- Links the top terminal of one transformer coil to the bottom terminal of the coil beside it; 10 kV, 21 A.
- Datum: the top terminal. The other one is 435 mm to the side and 485 mm lower, in the same plane. Both have M10 threads pointing forward.
- Each terminal face is a brass insert, 18 mm across and 26 mm proud of the coil. It stands 1 mm proud of the resin boss round it, whose tip is 28 mm across.
- The coils stand on soft pads, so the distance between terminals may be out by 3 mm.
- Nothing can support it on the way, and it must not sag or buzz.
- Yearly quantity: 1,000.

The terminals share a plane, so the shortest link is a straight one, 651.5 mm between hole centres.

At 21 A almost any conductor would do; the free span decides. A solid copper rod, 10 mm in diameter, is nearly five times as stiff front to back as a 20 mm wide flat of the same section, and sags no more than 0.2 mm.

A stiffer one wouldn't keep quiet: the core hums at 100 Hz. A copper tube, 15 mm in diameter with a 3 mm wall, would ring at 58 Hz with its ends hinged and at 133 Hz with them clamped; its palms bend a little, which leaves it near 105 Hz, in resonance with the core. Even with its ends clamped the solid rod rings at only 76 Hz, and even with them hinged its next mode is no lower than about 130 Hz, so the hum falls between the two.

The ends are pressed flat into palms 4 mm thick, with no separate lugs to braze. The rod's 79 mm² of copper spreads to 19.6 mm there and can't fill a wider palm: 21.8 mm would take 87 mm². Each palm runs 24 mm inward of its hole before it swells into the round rod. The rod stands 3 mm further back than the palm, so it has to start beyond the boss, whose tip has a 14 mm radius.

Two neighbours have to suit the rod. The lead to the HV insulator lies on the palm at the top terminal, under the same bolt, and is shaped for a palm 6 mm thick; its designer is asked to lay a brass M10 washer, 2 mm thick, between the two. The designer of the rod's heat-shrink sleeve is asked for size 20/8: 25/10 shrinks to no less than 10 mm, so it would lie loose on the rod and could buzz.

Both holes are slots, 10.5 × 13.5 mm, drawn out along the rod. Together they take up 3 mm either way, so the rod goes on without pulling at the resin.

The model, in CadQuery:

```python
"""Short rod, laid along x. The origin is the middle of the palm at the top terminal, whose face is at z = -2; +z points forward."""

import cadquery as cq
from math import hypot, sqrt

LIMB_PITCH = 435
TOP_TERMINAL, BOTTOM_TERMINAL = (0, 590), (0, 105)  # x and z on the coil
ROD_D = 10  # solid: a stiffer tube would ring with the core's 100 Hz hum
PALM_W, PALM_T, PALM_TAPER = 19.6, 4, 1.2 * ROD_D  # the rod pressed flat, with the same section
ROD_PALM = 24
ROD_BOLTS = (10, 10)
ROD_SLOT = 3  # both holes of a straight rod are drawn out by this, for the play of the coils on their blocks
LUG_HOLE = {10: 10.5, 12: 13}
TERMINAL_DROP = TOP_TERMINAL[1] - BOTTOM_TERMINAL[1]
ROD_SPANS = (2 * LIMB_PITCH, -LIMB_PITCH, -LIMB_PITCH)  # A to the foot of C, B to that of A, C to that of B


def rod_ends(length):
    """At each hole a plane that looks along the rod, with its y along the bolt."""
    return [
        cq.Plane(origin=(0, 0, 0), xDir=(0, 1, 0), normal=(1, 0, 0)),
        cq.Plane(origin=(length, 0, 0), xDir=(0, -1, 0), normal=(-1, 0, 0)),
    ]


def round_run(length, palm):
    """The round length of the rod, between its two tapers."""
    start = palm + PALM_TAPER
    return cq.Workplane("YZ", origin=(start, 0, 0)).circle(ROD_D / 2).extrude(length - 2 * start)


def taper(end, palm):
    """From the flat palm to the round rod."""
    r = ROD_D / 2
    c = r / sqrt(2)
    return (
        cq.Workplane(end)
        .workplane(offset=palm)
        .rect(PALM_W, PALM_T)
        .workplane(offset=PALM_TAPER)
        .moveTo(-c, -c)
        .threePointArc((0, -r), (c, -c))
        .threePointArc((r, 0), (c, c))
        .threePointArc((0, r), (-c, c))
        .threePointArc((-r, 0), (-c, -c))
        .close()
        .loft(ruled=True)
    )


def tapered_run(length, palm):
    run = round_run(length, palm)
    for end in rod_ends(length):
        run = run.union(taper(end, palm))
    return run


length = hypot(ROD_SPANS[1], TERMINAL_DROP)
palm = ROD_PALM
threads = ROD_BOLTS
slot = ROD_SLOT

rod = tapered_run(length, palm)
for end, thread in zip(rod_ends(length), threads):
    lug = (
        cq.Workplane(cq.Plane(origin=end.origin, xDir=end.zDir, normal=(0, 0, 1)))
        .moveTo(palm, PALM_W / 2)
        .lineTo(0, PALM_W / 2)
        .threePointArc((-PALM_W / 2, 0), (0, -PALM_W / 2))
        .lineTo(palm, -PALM_W / 2)
        .close()
        .moveTo(0, 0)
        .slot2D(slot + LUG_HOLE[thread], LUG_HOLE[thread])
        .extrude(PALM_T / 2, both=True)
    )
    rod = rod.union(lug)

result = rod
```
